An encoder hangs in a soft mount so that shocks along the motor's shaft do not reach its disc directly. Two identical rings hold the rim of its adapter, one in front and one behind.

- Adapter rim: 100 mm across, 3 mm thick. Behind it the adapter is 92 mm across.
- Pocket: 103 mm bore, 6.2 mm long, with the rim in its middle, so each ring has 1.6 mm of length.
- The rim must not touch the pocket's wall.
- Hung mass: about 1 kg.
- The rim must never be loose between the rings.
- Oil mist, up to 90 °C.
- 6,000 a year.

NBR stands oil mist and 90 °C and costs less than fluororubber. The ring is pressed in a two-plate mould that parts where the skirt begins.

The flat part is 2 mm thick, so 1.6 mm of room squeezes it by 20% and keeps the rim tight. Rubber hardly changes volume, so it needs somewhere to go. With a 96 mm bore the section is 3.5 × 2 = 7 mm², in a space of 5.5 × 1.6 = 8.8 mm² behind the rim. It fills four fifths, and the rest is left for the bulge.

On the outside a skirt, 1.5 mm thick and 1.1 mm long, reaches over the rim's edge and fills the gap between 100 and 103 mm. Once the flat parts are squeezed, each skirt covers 1.5 mm of the 3 mm rim, so the two just meet and the rim stays off the metal. The outer corner is rounded by 0.5 mm.

The part in CadQuery (millimetres):

```python
"""Damping ring."""

import cadquery as cq

RING_BORE = 103
DAMPER_T = 2
DAMPER_SKIRT = 1.1
DAMPER_BORE = 96
ADAPTER_RIM_D = 100
CORNER_R = 0.5

result = (
    cq.Workplane("XZ")
    .moveTo(DAMPER_BORE / 2, 0)
    .lineTo(RING_BORE / 2 - CORNER_R, 0)
    .tangentArcPoint((RING_BORE / 2, CORNER_R), relative=False)
    .lineTo(RING_BORE / 2, DAMPER_T + DAMPER_SKIRT)
    .lineTo(ADAPTER_RIM_D / 2, DAMPER_T + DAMPER_SKIRT)
    .lineTo(ADAPTER_RIM_D / 2, DAMPER_T)
    .lineTo(DAMPER_BORE / 2, DAMPER_T)
    .close()
    .revolve(360, (0, 0), (0, 1))
)
```
